The motor of a mini centrifuge hangs from a carrier that floats on three rubber mounts. Design the carrier. Positions are in mm from the motor's axis.

- Motor: 27.7 diameter, flat face with a centring boss of 10; two M3 holes, 8.5 to the left and right.
- Mounts: at radius 24, one to the front and the others 120° apart. Each has a groove of 14.4 diameter under lips of 16.8; the groove's width will be moulded to suit the carrier.
- The three mounts share up to 40 N downward when a hand leans on the rotor, and a rotating sideways force of about 10 N at 4000 rpm.
- It may get damp from drips.
- 20,000 are needed each year.

Everything that this carrier meets lies in one plane, so it can be a flat stamping: 1.5 mm steel, zinc plated against drips.

The outline is a triangle with its corners rounded to 10.5 mm about the mounts. That leaves an even 3.3 mm rim round each 14.4 hole, wider than the rubber's lip by about 2 mm.

At 40 N each mount takes 13 N. The motor hangs from its two screws, whose line lies 24 mm from the front mount. Along that line the holes leave 35 mm of plate, so the stress is 320 / (35 × 1.5² / 6) = 24 MPa. Steel hardly notices it.

The centre hole is 10.2 and the screw holes 3.4, so the boss, not the screws, centres the motor. Between them only 1.7 mm remains, which the motor's own pattern dictates. The centre hole is pierced first and then guides the strip for the other holes and the outline. Tumbling takes off the burrs that would cut the rubber.

The model, in CadQuery:

```python
"""Motor plate."""

import math

import cadquery as cq

motor_boss_d = 10
motor_pitch = 17
plate_t = 1.5
mount_r = 24
mount_ear_r = 10.5
bell_r = 7.2
mount_angles = [math.radians(a) for a in (-90, 30, 150)]
mounts = [(mount_r * math.cos(a), mount_r * math.sin(a)) for a in mount_angles]

corner_r = mount_r + 2 * mount_ear_r
plate_outline = [(corner_r * math.cos(a), corner_r * math.sin(a)) for a in mount_angles]

result = (
    cq.Workplane("XY")
    .polyline(plate_outline)
    .close()
    .extrude(plate_t)
    .edges("|Z")
    .fillet(mount_ear_r)
    .faces(">Z")
    .workplane(origin=(0, 0, 0))
    .hole(motor_boss_d + 0.2)
    .pushPoints([(-motor_pitch / 2, 0), (motor_pitch / 2, 0)])
    .hole(3.4)
    .pushPoints(mounts)
    .hole(2 * bell_r)
)
```
